Design the first moving link of a small arm that carries cotton candy, 1,200 a year. Take the shoulder axis and the shaft's shoulder that the link rests on as datum. The shaft has a 16 mm spigot, 7.8 mm long, with two 5 x 5 x 8 mm keys on opposite sides, in line with the link. The elbow axis is 200 mm away. There a housing behind the link centres by a 25 mm nose, 7.8 mm long, and is held by four M3 countersunk screws on a 24 mm square. The forearm, 38 mm wide, runs 2 mm in front of the link; it must swing 138° either way from straight and be stopped mechanically before 150°. The link itself swings through a wall slot reaching from 6 mm behind the datum face to 14 mm in front. Peak shoulder torque is 20 N m, in damp, sugary air.

Spigot and nose are both 7.8 mm long, so an 8 mm plate uses them fully and leaves 6 mm on each side in the wall slot. I mill it from 6061-T6, 40 mm wide and 240 mm long overall.

The keys are the critical spot. Each bears on 2 x 7.8 mm of aluminium; 20 N m at a mean radius of 9 mm puts 1,110 N on each, or 71 MPa, a quarter of yield. The keyways are broached, which a through bore allows. In bending, the section beside the 16 mm bore sees only 10 MPa.

The stop is a screw in an M4 thread 40 mm short of the elbow. Its 7 mm head meets the forearm's edge at 146° either way, so one screw limits both directions. The four M3 heads are sunk flush, because the forearm passes 2 mm above. Powder coat keeps the damp off, with fits and thread masked.

CAD program (build123d, mm):

```python
"""Upper link."""

import math
from build123d import *

CLEAR = {3: 3.4, 4: 4.5, 5: 5.5, 6: 6.6, 8: 9}  # clearance holes by thread
UPPER_L = 200
UPPER_W = 40
LINK_T = 8
STOP_AT = (40, 62)  # stop screws, from the elbow and from the wrist
BIG = dict(body=56, bearing=(20, 32, 7), seal=(26, 4), nose=32, collar=23, spigot=16, key=5, keys=(0, 180), shaft=12, feather=(4, 16), screw=4, square=33, sensor=18)
SMALL = dict(body=42, bearing=(15, 24, 5), seal=(21, 3), nose=25, collar=17.5, spigot=12, key=4, keys=(0,), shaft=8, feather=(3, 14), screw=3, square=24, sensor=13)


def level(z):
    return Plane.XY.offset(z)


def about(centre, spots):
    return [(centre[0] + u, centre[1] + v) for u, v in spots]


def square(pitch):
    return [(u * pitch / 2, v * pitch / 2) for u in (-1, 1) for v in (-1, 1)]


def span(u0, u1, v0, v1, r=0, grow=0):
    """A rectangle between its four sides."""
    w, h = u1 - u0 + 2 * grow, v1 - v0 + 2 * grow
    with BuildSketch() as s:
        with Locations(((u0 + u1) / 2, (v0 + v1) / 2)):
            RectangleRounded(w, h, r + grow) if r else Rectangle(w, h)
    return s.sketch


def dots(spots, d):
    with BuildSketch() as s:
        with Locations(*spots):
            Circle(d / 2)
    return s.sketch


def outline(points):
    """A polygon; a third number rounds that corner."""
    with BuildSketch() as s:
        turn = sum(a[0] * b[1] - a[1] * b[0] for a, b in zip(points, points[1:] + points[:1]))
        Polygon(*[p[:2] for p in (points if turn > 0 else points[::-1])], align=None)
        for x, y, r in (p for p in points if len(p) > 2):
            fillet(s.vertices().sort_by_distance((x, y, 0))[0], r)
    return s.sketch


def pad(sketch, plane, amount, mode=Mode.ADD):
    """Extrudes a sketch from a plane, in the part that is being built."""
    extrude(plane.location * sketch, amount=abs(amount), dir=plane.z_dir * math.copysign(1, amount), mode=mode)


def key_floor(j):
    return j["spigot"] / 2 - 0.6 * j["key"]


def keyway_reach(j):
    return key_floor(j) + j["key"] + 0.2


def keyed_bore(j):
    """Bore and keyways, as wide as their DIN 6885 keys and 0.2 mm clear of the keys' tops."""
    return dots([(0, 0)], j["spigot"]) + [Rot(0, 0, angle) * span(0, keyway_reach(j), -j["key"] / 2, j["key"] / 2) for angle in j["keys"]]


SINK = {3: 6.72, 4: 8.96}  # ISO 10642 heads


def sink(spots, thread, plane):
    with Locations(plane):
        with Locations(*spots):
            CounterSinkHole(CLEAR[thread] / 2, SINK[thread] / 2, LINK_T, 90)


def link_outline(length, width):
    return dots([(0, 0)], width) + outline([(0, -width / 2), (length + width / 2, -width / 2, 6), (length + width / 2, width / 2, 6), (0, width / 2)])


length = UPPER_L
width = UPPER_W
j = BIG
stop = STOP_AT[0]

with BuildPart() as bar:
    pad(link_outline(length, width) - keyed_bore(j) - dots([(length, 0)], SMALL["nose"]) - dots([(length - stop, 0)], 4), level(0), LINK_T)
    sink(about((length, 0), square(SMALL["square"])), 3, level(LINK_T))

result = bar.part
```
